- Steadies the free end of a fixed gear pin in an aluminium cover. Each servo has two, so 10,000 a year.
- Pin: hardened, Ø2.1 mm, with a 0.15 mm end chamfer. When the cover is closed it reaches 1.3 mm into the seat from the gear side.
- Seat in the cover: Ø3.5 mm, 1.5 mm deep.
- A steel gear turns on the pin. Its end face runs 0.35 to 0.4 mm from the cover's inner face and must not touch the aluminium.
- The cover is lowered blind over both pins at once, and comes off again for gear changes.
- Worst side load at stall: about 260 N, from a pin that doesn't rotate. Greased.

Since the cover has to lift off, the pin must slide here, not press. The bore is 2.12 mm, reamed, which leaves 0.02 mm on the pin; pressing the bush into its seat takes up about 0.015 mm of that. The 0.005 mm left is too little to count on with two pins at once, so the same 2.12 mm reamer goes through again once the bush is in the cover.

Nobody can see the pins as the cover comes down, so the mouth has a 0.3 mm funnel, wide enough to catch a pin that stands slightly off.

I turn it from phosphor bronze, 3.53 mm outside for a 0.03 mm press. At 1.8 mm long it stands 0.3 mm proud of the cover, and the gear's end face can only ever rub on bronze. The pin bears on about 1.15 mm of plain bore, so 260 N makes 108 MPa, which this bronze stands with no rotation under it.

CAD program (build123d, mm):

```python
"""Pin bush, drawn upside down: z = 0 is the end at the bottom of the seat, and the mouth for the pin is on top."""

from build123d import *

FUNNEL = 0.3  # the lead-in where pieces meet blind
PIN_D = 2.1
BUSH_D = 3.5
BUSH_PRESS = 0.03
COVER_BUSH_L = 1.8
BUSH_BORE = PIN_D + 0.02  # pressing in closes it by about 0.015, so it is reamed to this size again in the cover
TOOTH_CHAMFER = 0.1
BASE = (Align.CENTER, Align.CENTER, Align.MIN)


def rim_at(shape, z):
    """The edges that lie at a height."""
    return shape.edges().filter_by(lambda e: all(abs(e.position_at(t).Z - z) < 1e-4 for t in (0, 0.4, 1)))


length = COVER_BUSH_L
bore = BUSH_BORE
mouth = FUNNEL

with BuildPart() as part:
    Cylinder((BUSH_D + BUSH_PRESS) / 2, length, align=BASE)
    chamfer(part.edges().filter_by(GeomType.CIRCLE), TOOTH_CHAMFER)
    Cylinder(bore / 2, length, align=BASE, mode=Mode.SUBTRACT)
    chamfer(rim_at(part, length).sort_by(SortBy.RADIUS)[0], mouth)

result = part.part
```
